A wheel motor's angle is read by a magnetic sensor facing the end of its hollow shaft. Something must hold the magnet there, true to the axis and without any force on the motor's small bearings.

Datum: end face of the shaft, z toward the sensor; in mm.

- Shaft: 6 outside, 4.0 bore, turning at up to 600 rpm in both directions.
- The motor's fixed housing ends at z −0.5.
- Magnet: a disc 6 across and 2.5 thick, magnetised across its diameter. Its field must not be diverted.
- The sensor chip's face is at z 4.75. The gap to the magnet should be 1.25.
- The surrounding hole is 12.2 across and does not turn.
- The magnet must not work loose or slip, as the motor's control relies on its angle.
- 100 a year.

Pressing anything into the shaft would load the bearings, so both joints are glued slip fits. The cup is turned from 6061-T6, which does not divert the magnet's field.

The stem is 3.9 mm in the 4 mm bore, a glue line of 0.05 mm all round, and 5 mm long. The bore is wetted and not the stem, so surplus glue is pushed inward, away from the bearing.

The floor is 1 mm thick. With the 2.5 mm magnet on it, the magnet's face stands at z 3.5, which gives the 1.25 mm gap. The seat is 6.1 mm wide and 2 mm deep. It centres the magnet and keeps its glue in, while the magnet stands 0.5 mm proud.

The outside is 8 mm, which leaves a wall of 0.95 mm and 2.1 mm of air in the surrounding hole. The part is held by its finished stem while the seat is bored, so the two run true.

The part in CadQuery (millimetres):

```python
"""Magnet cup. Origin on the end of the motor's shaft, z toward the sensor. Its stem slips into the hollow shaft, whose bore is wetted with epoxy, so that none reaches the bearing.
The cup centres the magnet, which goes in last, and keeps its glue in."""

import cadquery as cq

LEAD_IN = 0.3
SHAFT_BORE = 4
MAGNET_D = 6
CUP_D, CUP_BORE, CUP_FLOOR, CUP_L, STEM_D, STEM_L = 8, MAGNET_D + 0.1, 1, 3, SHAFT_BORE - 0.1, 5  # magnet and stem slip in with a bond line of 0.05

stem = cq.Workplane("XY").circle(STEM_D / 2).extrude(-STEM_L).faces("<Z").edges().chamfer(LEAD_IN)

cup = (
    cq.Workplane("XY")
    .circle(CUP_D / 2)
    .extrude(CUP_L)
    .faces(">Z")
    .workplane()
    .hole(CUP_BORE, CUP_L - CUP_FLOOR)
    .faces(">Z")
    .edges(cq.selectors.RadiusNthSelector(0))
    .chamfer(LEAD_IN)
    .union(stem)
)

result = cup
```
